Twelve of these in each gantry hold the dry bearing liners that run on its round tracks, which makes 300 a year. Take the track's axis as datum. The clip-in liner is 12 mm outside and 29 mm long between its flanges. The track is 10 mm across and stands on a neck that comes up from its inner lower side. The rail's base lies 10.5 mm below the axis. The carriage plate rests 9 mm above it and is held by an M5 screw 10 mm to the outside. On some of them the steel head of another M5 screw, 8.5 mm wide and 3.5 mm high, must pass an inductive switch whose face is 10.3 mm below the axis. The switch's eye is 6 mm across, and its middle lies 9.5 to 10.5 mm outside the axis. Other metal over the eye must stay 4.5 mm from that face. Each carries up to 30 N, dry and indoors.

Three hundred a year is still few enough to mill from 6061 without a die. The order of cuts matters: the 12 mm seat is reamed while the block is closed, and only then is its inner lower side opened for the track's neck. A reamer in an open bore would wander.

The block is 29 mm long, to fit between the liner's flanges, and 18 mm high. That puts its top at the carriage plate and leaves 1.5 mm above the rail's base. One M5 thread runs right through, 10 mm outside the axis, and takes the plate's screw from above and the switch's screw from below.

A step 3.5 mm high is cut from the underside round that thread. The steel head fills the height and passes 1.3 mm from the switch, while the aluminium over the eye stays 4.8 mm away. Inward of the step the seat's lower wall still comes down to 1.3 mm above the face, but it ends at least 1 mm beside the eye. A switch that finds steel at 2.5 mm finds aluminium only at about 0.4 × 2.5 = 1 mm, so that wall does not trip it. Liner pressure is only 30 / (10 × 29) = 0.1 MPa.

CAD program (CadQuery, mm):

```python
"""Slide housing."""

import cadquery as cq

TRACK_Z = 28
CARRIAGE_Z = 37
SLIDE_L = 29
SLIDE_OUT = 17
SLIDE_SCREW = 10
LINER_D = 12
FLAG_H = 3.5


def block(x0, x1, y0, y1, z0, z1):
    return cq.Workplane("XY", origin=(x0, y0, z0)).box(x1 - x0, y1 - y0, z1 - z0, centered=False)


half = CARRIAGE_Z - TRACK_Z
housing = (
    block(-SLIDE_L / 2, SLIDE_L / 2, -7.5, SLIDE_OUT, -half, half)
    .edges("|X")
    .fillet(1)
    .copyWorkplane(cq.Workplane("YZ", origin=(-SLIDE_L / 2, 0, 0)))
    .circle(LINER_D / 2)
    .cutBlind(SLIDE_L)
    .cut(block(-SLIDE_L, SLIDE_L, -10, -1, -10, 1))  # the track's neck passes here
    .cut(block(-SLIDE_L, SLIDE_L, SLIDE_SCREW - 4.5, SLIDE_OUT, -half, FLAG_H - half))  # keeps the aluminium out of the home switch's reach
    .copyWorkplane(cq.Workplane("XY", origin=(0, SLIDE_SCREW, half)))
    .circle(5 / 2)
    .cutBlind(-2 * half)  # its screw from above, a switch flag from below
)

result = housing
```
